A small sighting leaf has to turn on the front edge of a compass lid, and this piece carries it. From the middle of the lid's front top edge, the leaf's pin is 1.5 mm across, 1.9 mm forward and 2.9 mm up; the leaf is 2.5 mm thick, 9.44 mm wide at its heel and reaches 1.4 mm behind the pin, and it must lie flat back over the lid or swing out and down across the lid's front. Two M1.6 tapped holes, 3 mm deep, are 2.2 mm back and 7.35 mm either side, for cheese-head screws 5 mm long with heads 3 mm across and 1.1 high. The piece may stand 4.3 mm forward and 9 mm up, friction must hold the leaf against its own weight, a finger may put 10 N on its end 15.4 mm from the pin, and 1,500 a year go outdoors.

Two lugs joined by a web do the job in one piece, milled from C360 bar in two settings, with the pin hole drilled in a jig.

The lugs are 9.4 mm apart, 0.04 less than the leaf's heel, so they grip it. The web is 1.65 mm high, which is just where the underside of the folded leaf comes, and acts as its rest. It starts 1 mm behind the lid's edge. Further forward the gap is open right through, so the leaf can swing down past the lid.

Each lug is 5.3 mm wide and takes one screw in a 3.3 mm counterbore, 1.8 deep, with 1 mm of wall either side. The heads stay below the top, and 2.4 mm of thread enters the lid.

The bracket is 20 mm wide, 4.4 high and reaches 4 mm forward, with a sloped underside at the nose. The pin hole is flared to 1.9 mm at both ends for riveting.

The model, in OpenSCAD:

```openscad
// Sight bracket. Two lugs on a thin web. The origin is the middle of the lid's front top edge.

$fn = 96;

eps = 0.01;  // by which cutters overlap the faces that they open

EDGE = 0.3;
CORNER_R = 1;
BRACKET_PIN_D = 1.5;
// by which the eyes, and the riveted ends in their countersinks, are wider than a pin
PIN_PLAY = 0.03;
PIN_HEAD = 0.4;
SIGHT_T = 2.5;
LID_SIGHT_OUT = 1.9;
LID_SIGHT_UP = 2.9;
BRACKET_W = 20;
BRACKET_H = 4.4;
BRACKET_NOSE = 4;
BRACKET_TOE = 1.5;
LUG_SLOPE = 55;
LUG_GAP = 9.4;
BRACKET_BACK = 6;
WEB_Y = 1;
BRACKET_SCREW_AT = [7.35, 2.2];
BRACKET_CLEAR = 1.8;
BRACKET_BORE = 3.3;
BRACKET_SUNK = 1.8;
WEB_H = LID_SIGHT_UP - SIGHT_T / 2;

BRACKET_HOLES = [for (side = [-1, 1]) [side * BRACKET_SCREW_AT[0], BRACKET_SCREW_AT[1]]];

NOSE_H = (BRACKET_NOSE - BRACKET_TOE) * tan(LUG_SLOPE);
LUG = [
    [BRACKET_BACK, 0],
    [-BRACKET_TOE, 0],
    [-BRACKET_NOSE, NOSE_H],
    [-BRACKET_NOSE, BRACKET_H - EDGE],
    [EDGE - BRACKET_NOSE, BRACKET_H],
    [BRACKET_BACK, BRACKET_H]
];

// The hole for a hinge pin along Z, riveted flush at both ends.
module pin_hole(d, length, play) {
    r = (d + play) / 2;
    head = (d + PIN_HEAD) / 2;
    half = length / 2;
    rotate_extrude()
        polygon([
            [0, -half - eps],
            [head, -half - eps],
            [head, -half],
            [r, head - r - half],
            [r, half + r - head],
            [head, half],
            [head, half + eps],
            [0, half + eps]
        ]);
}

module lug_gap() {
    translate([-LUG_GAP / 2, -BRACKET_W / 2, WEB_H])
        cube([LUG_GAP, BRACKET_W, BRACKET_H]);
}

// Open at the front, with rounded corners where it meets the web.
module web_front() {
    h = WEB_H + 2 * eps;
    hull() {
        translate([-LUG_GAP / 2, WEB_Y - BRACKET_W, -eps])
            cube([LUG_GAP, BRACKET_W - CORNER_R, h]);
        for (side = [-1, 1])
            translate([side * (LUG_GAP / 2 - CORNER_R), WEB_Y - CORNER_R, -eps])
                cylinder(r = CORNER_R, h = h);
    }
}

module screw_hole() {
    translate([0, 0, -eps])
        cylinder(d = BRACKET_CLEAR, h = BRACKET_H + 2 * eps);
    translate([0, 0, BRACKET_H - BRACKET_SUNK])
        cylinder(d = BRACKET_BORE, h = BRACKET_SUNK + eps);
}

module bracket() {
    difference() {
        rotate([90, 0, 90])
            linear_extrude(height = BRACKET_W, center = true)
                polygon(LUG);
        translate([0, -LID_SIGHT_OUT, LID_SIGHT_UP])
            rotate([0, 90, 0])
                pin_hole(BRACKET_PIN_D, BRACKET_W, PIN_PLAY);
        lug_gap();
        web_front();
        for (at = BRACKET_HOLES)
            translate(at)
                screw_hole();
    }
}

bracket();
```
